- Spinning head that carries three free-swinging blades under a robotic mower.
- Datum: the spindle axis and the blades' underside, z up.
- Spindle, pointing down: 12 mm shoulder at z 13; below it a 10 mm seat down to z 6.1, with one flat 4.05 mm from the axis; then an M8 end with washer and nut, down to z −6.
- Blades: 0.6 mm thick, on M5 screws with a 7 mm shoulder from z 0 to 1.3. Pivots at radius 77 mm, 120 degrees apart; tips at 105 mm. Nuts are 8 mm across flats.
- A fixed guard above has its inside at z 14, with screw heads down to z 10.9 at radius 20. The spindle leaves it through an 18 mm mouth that ends at z 12.
- 3,000 rpm; torque up to 0.5 N m; stones, wet grass.
- Owners change blades with only a screwdriver.
- 20,000 needed yearly.

At 3,000 rpm each 2.5 g blade pulls outward with 0.0025 x 0.087 x 314² = 21 N, and stones add shocks. Glass-filled nylon takes this at half the weight of aluminium, so the disc stores less energy. It is a straight-pull moulding.

The disc is 3.2 mm thick and 88 mm in radius, with its underside at z 1.3, where the screw shoulders seat. Blades therefore swing freely under a smooth face. Three ribs run out to the pivots and three more to an upturned rim.

Each pivot has a boss with a hexagonal pocket that holds the nut, so one screwdriver is enough.

The middle is dished up to z 6, which takes the washer and a third of the nut out of the grass. The hub runs from there to the shoulder at z 13, slim enough to enter the guard's mouth. Its flat carries 0.5 N m at about 13 MPa.

The part in CadQuery (millimetres):

```python
"""Blade head."""

import math
import cadquery as cq


def polar(r, degrees):
    return r * math.cos(math.radians(degrees)), r * math.sin(math.radians(degrees))


CUT_R = 105
BLADE_R = CUT_R - 28
BLADE_PIVOTS = [polar(BLADE_R, 120 * k) for k in range(3)]
HEAD_R, HEAD_Z, HEAD_T, HEAD_HUB = 88, 1.3, 3.2, (6, 13)
CUTTER_SHAFT = (12, 10, 8)


def rib(a, b, t, z0, z1):
    """A rib along x from a to b, t thick at its root z0."""
    return (
        cq.Workplane("XY", origin=((a + b) / 2, 0, z0))
        .rect(b - a, t)
        .extrude(z1 - z0, taper=0.6)
    )


top, (dish, hub) = HEAD_Z + HEAD_T, HEAD_HUB
head = (
    cq.Workplane("XZ")
    .polyline([
        (0, dish), (13, dish), (19, HEAD_Z), (HEAD_R, HEAD_Z),
        (HEAD_R - 0.1, top + 2.5), (HEAD_R - 2.4, top + 2.5), (HEAD_R - 2.5, top), (20.2, top),
        (14.2, dish + HEAD_T), (8.4, dish + HEAD_T), (8.2, hub), (0, hub),
    ])
    .close()
    .revolve(360, (0, 0), (0, 1))
)

blade_rib = rib(15, BLADE_R - 5.5, 2.2, top - 0.01, top + 3)
rim_rib = rib(15, HEAD_R - 1.5, 2.2, top - 0.01, top + 2.4)
for k in range(3):
    head = head.union(blade_rib.rotate((0, 0, 0), (0, 0, 1), 120 * k))
    head = head.union(rim_rib.rotate((0, 0, 0), (0, 0, 1), 60 + 120 * k))

bosses = (
    cq.Workplane("XY", origin=(0, 0, top - 1))
    .pushPoints(BLADE_PIVOTS)
    .circle(13.6 / 2)
    .extrude(5, taper=0.6)
)
nuts = (
    cq.Workplane("XY", origin=(0, 0, top + 5))
    .pushPoints(BLADE_PIVOTS)
    .polygon(6, 2 * 8.2 / math.sqrt(3))
    .extrude(-5, taper=0.6)
)
bores = cq.Workplane("XY").pushPoints(BLADE_PIVOTS).circle(5.2 / 2).extrude(top + 1)
head = head.union(bosses).cut(nuts).cut(bores)

# A round with one flat, that far from the axis.
shaft_r, flat = (CUTTER_SHAFT[1] + 0.1) / 2, CUTTER_SHAFT[2] / 2 + 0.1
half = math.sqrt(shaft_r**2 - flat**2)
shaft = (
    cq.Workplane("XY")
    .moveTo(flat, half)
    .threePointArc((-shaft_r, 0), (flat, -half))
    .close()
    .extrude(hub + 1)
)

result = head.cut(shaft)
```
